- Fixes the rear end of an electric actuator that shifts a reel carriage sideways to steer film.
- Datum: the axis of the actuator's rear eye, which is level and square to the thrust.
- Actuator eye: 12 mm bore, 15.8 mm thick, 15 mm radius.
- Machine base: flat steel, 38 mm thick, 65 mm below the datum; it may be tapped.
- The actuator's case begins 50 mm ahead of the datum, hangs 32 mm below it and is 70 mm wide. It hides the base from above.
- Thrust: 3000 N rated and 4500 N at peak, pushing and pulling, at 20 mm/s, reversing all day. The eye must be free to swivel.
- The actuator must come off without disturbing the anchor.
- Quantity: 40 a year.

A fork on a foot is all that is needed. At 40 a year it is milled from one block of S235 and blackened, with no weld at the corner where the thrust bends it.

- The fork's slot is 16 mm for the 15.8 mm eye, and 20 mm deep below the pin, so the 15 mm eye swings free.
- Each cheek is 14 mm. The near one is bored 12 mm and the far one tapped M10, so a shoulder screw is pin and fastener in one.
- The foot points backward, because screws in front would lie under the actuator's case. Two 11 mm holes stand 40 mm behind the pin.
- A push tips the block about its rear edge, 15 mm behind those screws: at peak 4500 × 65 / 15 / 2 = 9.75 kN each.
- The foot is 14 mm thick, with a 9 mm radius into the upright. Its bending at peak thrust is still to be tested.

The part in build123d (millimetres):

```python
"""Actuator anchor."""

import math
from functools import cache
from build123d import *

CLEAR = {3: 3.2, 4: 4.5, 5: 5.5, 6: 6.6, 8: 9, 10: 11, 12: 13.5, 16: 17.5, 20: 22}  # clearance holes


def row_of(count, pitch, middle=0):
    return [middle + (k - (count - 1) / 2) * pitch for k in range(count)]


def about(size, middle=0):
    return middle - size / 2, middle + size / 2


DECK = 50  # top of the base
ACTUATOR = (495, 115)
CLEVIS_W, CLEVIS_GAP, CLEVIS_THROAT, CLEVIS_PIN, ANCHOR_T = 44, 16, 20, 12, 14
ANCHOR_SCREWS = [(-40, y) for y in row_of(2, 24)]
CUT = Mode.SUBTRACT


def face_plane(axis, span):
    return {"x": Plane.YZ.offset(min(span)), "y": Plane.XZ.offset(-max(span)), "z": Plane.XY.offset(min(span))}[axis]


def rounded(corners):
    """A sketch of a polygon; a third number rounds that corner."""
    ends = []
    for k, corner in enumerate(corners):
        here = Vector(*corner[:2])
        back, on = ((Vector(*corners[j % len(corners)][:2]) - here).normalized() for j in (k - 1, k + 1))
        radius, half = (corner[2] if len(corner) > 2 else 0), math.radians(back.get_angle(on)) / 2
        middle = here + (back + on).normalized() * (radius / math.sin(half) - radius) if radius else None
        ends.append((here + back * (radius / math.tan(half)), middle, here + on * (radius / math.tan(half))))
    return outlined(ends)


def outlined(ends):
    with BuildSketch() as flat:
        with BuildLine():
            for k, (first, middle, last) in enumerate(ends):
                if (first - ends[k - 1][2]).length > 1e-6:
                    Line(ends[k - 1][2], first)
                if middle is not None:
                    ThreePointArc(first, middle, last)
        make_face()
    return flat.sketch


def prism(axis, sketch, span, mode=Mode.ADD):
    plane = face_plane(axis, span)
    extrude(plane * sketch, amount=abs(span[1] - span[0]), dir=plane.z_dir, mode=mode)


def block(x, y, z, mode=Mode.ADD):
    with Locations((sum(x) / 2, sum(y) / 2, sum(z) / 2)):
        Box(abs(x[1] - x[0]), abs(y[1] - y[0]), abs(z[1] - z[0]), mode=mode)


def rods(axis, places, d, span, mode=Mode.ADD):
    with Locations(*[face_plane(axis, span).location * Pos(*place) for place in places]):
        Cylinder(d / 2, abs(span[1] - span[0]), align=(Align.CENTER, Align.CENTER, Align.MIN), mode=mode)


def holes(axis, places, d, span):
    rods(axis, places, d, span, CUT)


def bore(d, span, axis="z"):
    rods(axis, [(0, 0)], d, span, CUT)


def clevis_lugs(x, z):
    block(x, about(CLEVIS_GAP), z, CUT)
    bore(CLEVIS_PIN, (-CLEVIS_W / 2, 0), "y")
    bore(10, (0, CLEVIS_W / 2), "y")


@cache
def make_actuator_anchor():
    floor = DECK - ACTUATOR[1]
    with BuildPart() as anchor:
        prism("y", rounded([(-55, floor), (22, floor), (22, 20, 18), (-22, 20, 18), (-22, floor + ANCHOR_T, 9), (-55, floor + ANCHOR_T)]), about(CLEVIS_W))
        clevis_lugs(about(60), (-CLEVIS_THROAT, 30))
        holes("z", ANCHOR_SCREWS, CLEAR[10], (floor, floor + ANCHOR_T))
    return anchor.part


result = make_actuator_anchor()
```
